This piece joins a robot's forearm to its wrist housing and carries two motors whose shafts run through it. Up to 140 N m acts about the forearm axis. 200 a year; it must be light.

Zero: motor seat, on the forearm axis. x forward, r right, z up; mm.
- Motors: at r 84, z 31 and r 88, z −31. Pilot 50, four M4 on 70. Couplings 18 diameter reach x 51; 9 mm shafts go on. Bearing nuts, 18 diameter, reach back to x 171.
- Wrist housing: face x 174, four M6 threads at r 70 and 98, z ±51. 6 mm pins at (70, 9) and (98, −9). This piece's face also holds the shafts' bearings in the housing, through shims of 24 bore and 29.8 outside.
- Forearm pad: r 40. M6 screws come from the left at x 66 and 98, z ±33. Pins at x 82, z ±12.
- Room: to x 18, z ±62 and r 119. From there to x 118, z ±48 and r 106. Beyond x 128, keep r above 63, as the wrist swings there.

It is sand cast in A356 and milled from five sides, so that motors, pad and wrist housing are all referred to one piece.

The body is a bar 90 mm high with a flange at each end. The rear one is 15 mm thick for the motors. The front one is 11 mm thick, with notches behind it for the M6 heads. A foot on the left meets the forearm's pad.

A solid bar would bring the piece to about 2.1 kg. So the casting has a pocket from the right between the passages, from x 25 to 110, z ±16 and 35 mm deep. That saves about 0.24 kg, which brings the piece to 1.86 kg. It leaves 5 mm of wall to each passage, and 30 mm of metal between the pocket and the forearm's pad.

Each shaft has its own passage: 20 mm for 54 mm, which leaves 1 mm round the coupling, then 12 mm, then 24 mm for the last 12 to clear the bearing nut.

The foot's screws are 66 mm apart in height, so 140 N m pulls each of the two loaded M6 by 140 / 0.066 / 2 = 1.1 kN. They have 13 mm of thread in the aluminium.

Pin holes at both joints fix the position, so the shafts still line up after the wrist has been taken off.

CAD program (build123d, mm):

```python
"""Wrist neck. The motor seat lies at X = 390, so the brief's x is X - 390; its r is -Y."""

import math
from functools import cache
from build123d import *

STOCK = 3
WRIST_MOTOR_X, TONGUE_FACE = 390, 40
WRIST_MOTORS = [(31, 84), (-31, 88)]  # height and depth of the J5 and the J6 motor
TONGUE_SCREWS = [(x, z) for x in (456, 488) for z in (-33, 33)]
TONGUE_DOWELS = [(472, -12), (472, 12)]
NECK_HALF, NECK_FACE, NECK_FLANGE, NECK_END = 45, 105, 553, 564  # half height, depth of the outer face; the flange to the wrist housing
NECK_SCREWS, NECK_DOWELS = [(y, z) for y in (-70, -98) for z in (-51, 51)], [(-70, 9), (-98, -9)]
HUB = 120
HUB_FACE = 63
MOTORS = {"2 kW": (100, 179, 10, 95, 115, 8, 19, 55, 6), "1.5 kW": (100, 160, 10, 95, 115, 8, 19, 55, 6), "0.75 kW": (80, 125, 8, 70, 90, 5, 19, 35, 6),
          "0.4 kW": (60, 112, 8, 50, 70, 4, 14, 30, 5), "0.2 kW": (60, 100, 8, 50, 70, 4, 11, 30, 4)}
PITCH = {3: 0.5, 4: 0.7, 5: 0.8, 6: 1, 8: 1.25, 10: 1.5, 12: 1.75, 16: 2, 20: 2.5}
CLEAR = {3: 3.4, 4: 4.5, 5: 5.5, 6: 6.6, 8: 9, 10: 11, 12: 13.5, 16: 17.5}
DRAFT = 1.5
WRIST_PIN_SEAT = 8
PIN_ROOM = 0.5
FRONT, SIDE, PLAN = Plane.YZ, Plane.XZ, Plane.XY  # sketch planes: (Y, Z) along X; (X, Z) along the depth; (X, Y) along Z
SUB = Mode.SUBTRACT
DOWN = (Align.CENTER, Align.CENTER, Align.MAX)


def polar(radius, angle):
    return radius * math.cos(math.radians(angle)), radius * math.sin(math.radians(angle))


def circle_of(pcd, count, start=0, about=(0, 0)):
    return [(about[0] + x, about[1] + y) for x, y in (polar(pcd / 2, start + 360 * k / count) for k in range(count))]


def spots(plane, level, points=((0, 0),), back=False):
    """Places on a face that lies at that level of the plane, with Z out of the face: along the plane's normal, or back against it."""
    return [plane.location * Location((u, v, level), (180 * back, 0, 0)) for u, v in points]


def raised(places, height):
    return [place * Pos(0, 0, height) for place in places]


def outline(corners):
    """A face through corners (u, v) or (u, v, radius)."""
    points, ends = [Vector(c[0], c[1]) for c in corners], []
    for k, corner in enumerate(corners):
        p, radius = points[k], corner[2] if len(corner) > 2 else 0
        a, b = (points[k - 1] - p).normalized(), (points[(k + 1) % len(points)] - p).normalized()
        half = math.radians(a.get_angle(b)) / 2
        ends.append((p + a * (radius / math.tan(half)), p + (a + b).normalized() * (radius / math.sin(half) - radius), p + b * (radius / math.tan(half))) if radius else (p,))
    edges = []
    for here, following in zip(ends, ends[1:] + ends[:1]):
        if len(here) == 3:
            edges.append(Edge.make_three_point_arc(*here))
        if (following[0] - here[-1]).length > 1e-6:
            edges.append(Edge.make_line(here[-1], following[0]))
    face = Face(Wire(edges))
    return face if face.normal_at().Z > 0 else -face


def oblong(u0, u1, v0, v1, radius=0):
    return outline([(u0, v0, radius), (u1, v0, radius), (u1, v1, radius), (u0, v1, radius)])


def prism(face, start, end, plane=PLAN, mode=Mode.ADD):
    """Extrudes a sketch between two levels of the plane."""
    return extrude(plane.offset(start) * face, end - start, dir=plane.z_dir, mode=mode)


def tapered(face, start, end, plane=PLAN, edge=0, draft=DRAFT):
    """A sketch drawn out from a parting with draft, its far edge rounded."""
    base = plane.offset(start) * face
    solid = Solid.extrude_taper(base if end > start else -base, plane.z_dir * (end - start), draft)
    far = solid.faces().sort_by(Axis(plane.origin, plane.z_dir))[-1 if end > start else 0]
    return solid.fillet(edge, far.edges()) if edge else solid


def drafted(face, low, parting, high, plane=PLAN, edge=0):
    return tapered(face, parting, low, plane, edge).fuse(tapered(face, parting, high, plane, edge))


def spun(profile, plane=PLAN, at=(0, 0)):
    """A solid of revolution about the plane's normal, from corners (diameter, level) or (diameter, level, radius)."""
    half = Plane.XZ * outline([(c[0] / 2, *c[1:]) for c in profile])
    return plane.location * Pos(*at, 0) * Solid.revolve(half, 360, Axis.Z)


def lofted(sections, plane=PLAN, ruled=True):
    """A solid through sketches (level, face)."""
    return Solid.make_loft([(plane.offset(level) * face).outer_wire() for level, face in sections], ruled)


def holes(places, diameter, depth, above=0):
    with Locations(*raised(places, above)):
        Cylinder(diameter / 2, depth + above, align=DOWN, mode=SUB)


def seat(places, diameter, depth, above=0, lead=0.5):
    """A fitting bore with a lead-in chamfer."""
    wide = diameter + 2 * lead
    tool = spun([(0, above), (wide, above), *([(wide, 0)] if above else []), (diameter, -lead), (diameter, -depth), (0, -depth)])
    add([place * tool for place in places], mode=SUB)


def tapped(places, size, engaged):
    """Blind threads, drilled four pitches deeper than the screw goes."""
    holes(places, size, engaged + 4 * PITCH[size])


@cache
def wrist_neck_body():
    half, flange, end, parting = NECK_HALF, NECK_FLANGE - 4, NECK_END + STOCK, 86
    plan = [(WRIST_MOTOR_X, half, 3), (flange, half, 5), (flange, HUB / 2 - 2, 3), (end, HUB / 2 - 2, 3)]
    with BuildPart() as body:
        add(drafted(outline([(x, -z, r) for x, z, r in plan] + plan[::-1]), HUB_FACE - 2, parting, NECK_FACE, SIDE, 2))
        add(drafted(oblong(WRIST_MOTOR_X - STOCK, 405, -61, 61, 5), 54, parting, 118, SIDE, 2))  # motor flange
        fillet(body.edges(Select.NEW), 3)
        add(lofted([(TONGUE_FACE - 2, oblong(443, 512, -39, 39, 6)), (66, oblong(436, 524, -40, 40, 6))], SIDE))  # foot
        fillet(body.edges(Select.NEW), 2)
        add(tapered(oblong(415, 500, -16, 16, 8), NECK_FACE + 1, 70, SIDE, 4), mode=SUB)  # pocket between the passages, for lightness
    return body.part


def motor_holes(size):
    return circle_of(MOTORS[size][4], 4, 45)


def around(place, points, level=0):
    return [place * Pos(u, v, level) for u, v in points]


def pinion_axes(x, back=False):
    return spots(FRONT, x, [(-depth, z) for z, depth in WRIST_MOTORS], back)


mouths = pinion_axes(WRIST_MOTOR_X, True)
with BuildPart() as neck:
    add(wrist_neck_body())
    for start, end in ((380, WRIST_MOTOR_X), (NECK_END, 570)):
        prism(oblong(-130, -40, -70, 70), start, end, FRONT, SUB)
    seat(mouths, MOTORS["0.2 kW"][3], 3.3)
    holes(mouths, 20, 54)  # room for the couplings; the next two lines clear the bearing nuts and the shafts
    holes(pinion_axes(NECK_END), 24, 12)
    holes(pinion_axes(NECK_END), 12, NECK_END - WRIST_MOTOR_X)
    tapped([spot for mouth in mouths for spot in around(mouth, motor_holes("0.2 kW"))], 4, 8)
    prism(oblong(430, 530, -60, 60), 30, TONGUE_FACE, SIDE, SUB)
    tapped(spots(SIDE, TONGUE_FACE, TONGUE_SCREWS, back=True), 6, 13)
    holes(spots(SIDE, TONGUE_FACE, TONGUE_DOWELS, back=True), 6, WRIST_PIN_SEAT)
    prism(oblong(518, 580, -70, 70), 30, HUB_FACE, SIDE, SUB)
    for s in (-1, 1):  # seats of the screws' heads
        prism(oblong(535, NECK_FLANGE, *sorted((s * (NECK_HALF + 0.2), s * 70))), 50, 120, SIDE, SUB)
    holes(spots(FRONT, NECK_END, NECK_SCREWS), CLEAR[6], NECK_END - NECK_FLANGE)
    holes(spots(FRONT, NECK_END, NECK_DOWELS), 6, WRIST_PIN_SEAT + PIN_ROOM)

result = neck.part
```
